- Seals a cable receptacle's flange to a motor's metal casing against coolant and oil, to IP65.
- Flange: 41.3 mm square, with corners of 4 mm radius.
- The receptacle's barrel, 31.7 mm in diameter, passes through an opening of about 33 mm in the casing.
- Four M3 screws stand at the corners of a 31.8 mm square. Round each, the casing has a boss 5.2 mm in diameter and 1.2 mm high, with a 0.5 mm radius at its foot. The flange comes to rest on these bosses.
- Two per motor, so 12,000 a year.

The bosses decide the thickness. They stop the flange 1.2 mm above the casing, so a 1.5 mm sheet is squeezed by 20%, however hard the screws are turned. NBR stands both oil and coolant.

The outline follows the flange, and the middle hole is 33 mm, like the opening. That leaves a band just over 4 mm wide at the middle of each side.

The corner holes are 6.2 mm, not screw size. They clear the bosses and the radius at their feet, where trapped rubber would hold the flange up. Between each of these holes and the middle one, 2.9 mm of rubber remains to keep the seal closed inside the screws. A flat shape with plain holes is cut from sheet with a steel-rule die, which is cheap to make.

The part in CadQuery (millimetres):

```python
"""Receptacle gasket."""

import cadquery as cq

CAST_R = 0.5  # radius at the feet of the casing's bosses
GASKET_T = 1.5
STOP_D = 5.2
SHELL_FLANGE = 41.3
SHELL_FLANGE_R = 4
SHELL_HOLES = 31.8
BARREL_HOLE = 33
SHELL_SCREWS = [(a * SHELL_HOLES / 2, b * SHELL_HOLES / 2) for a, b in ((1, 1), (-1, 1), (-1, -1), (1, -1))]

gasket = (
    cq.Workplane("XY")
    .rect(SHELL_FLANGE, SHELL_FLANGE)
    .extrude(GASKET_T)
    .edges("|Z")
    .fillet(SHELL_FLANGE_R)
    .faces(">Z")
    .workplane(origin=(0, 0, GASKET_T))
    .hole(BARREL_HOLE)
    .pushPoints(SHELL_SCREWS)
    .hole(STOP_D + 2 * CAST_R)
)

result = gasket
```
